- Carries one planet gear in a carrier; the gear's needle rollers run straight on this part.
- Datum: the front wall of the carrier's window. The window is 18.4 mm long.
- Front cheek: bore 14.97 mm, 7.1 deep to its floor. A 3 mm hole, 5.5 off the bore's centre, runs on through the floor; it lets the air out, and a punch in it knocks the part out again.
- Rear cheek: bore 15.97 mm, from 18.4 to 27.4. A circlip groove in it starts at 24.9.
- Needle bearing: 15 x 21 x 12, in the middle of the window, with a 15.2 mm bore thrust washer at each end.
- The part goes in from the rear and must not be scored on its way.
- Load 972 N across the middle. The gear turns at 2,133 rpm on it, in oil.
- Three per gearbox, 6,000 a year.

Because the needles have no inner ring, the axle is a raceway. That settles the material: 100Cr6, turned, hardened through and ground.

The needle bearing fixes the diameter at 15 mm. Strength does not: 972 N over the 18.4 mm window gives 4.5 N m at most, or 14 MPa.

A plain pin would have to be forced through the rear bore along its whole raceway. This one is stepped. The first 26 mm are 15 mm thick and pass freely through the 15.97 mm rear bore. The last 6 mm are a 16 mm head, with a 1 mm ramp that leads it in. Both ends then grip by 0.03 mm, over about the last 7 mm of travel. At 32 mm long, the axle ends flush with the circlip groove. A 0.8 mm chamfer finds the washers and the front bore.

The model, in build123d:

```python
"""Planet axle. Its front end lies on z = 0 and z runs to the rear; the window's front wall is at z = 7.1."""

import math
from build123d import *

RAMP = 1
NEEDLE = (15, 21, 12)  # HK1512
AXLE_L = 32
AXLE_HEAD_D = 16
AXLE_HEAD_L = 6


def corners(rows):
    """A turned outline as (radius, z) points, with its chamfers worked in."""
    points, out = [(row[0] / 2, row[1]) for row in rows], []
    for k, row in enumerate(rows):
        if len(row) == 2:
            out.append(points[k])
            continue
        for near in (points[k - 1], points[(k + 1) % len(rows)]):
            share = row[2] / math.dist(points[k], near)
            out.append(tuple(a + (b - a) * share for a, b in zip(points[k], near)))
    return out


def turned(rows):
    with BuildSketch(Plane.XZ) as half:
        with BuildLine():
            Polyline(*corners(rows), close=True)
        make_face()
    return half.sketch


def planet_axle_outline():
    neck = AXLE_L - AXLE_HEAD_L
    return [(0, 0), (NEEDLE[0], 0, 0.8), (NEEDLE[0], neck), (AXLE_HEAD_D, neck + RAMP), (AXLE_HEAD_D, AXLE_L, 0.3), (0, AXLE_L)]


with BuildPart() as axle:
    revolve(turned(planet_axle_outline()), Axis.Z)

result = axle.part
```
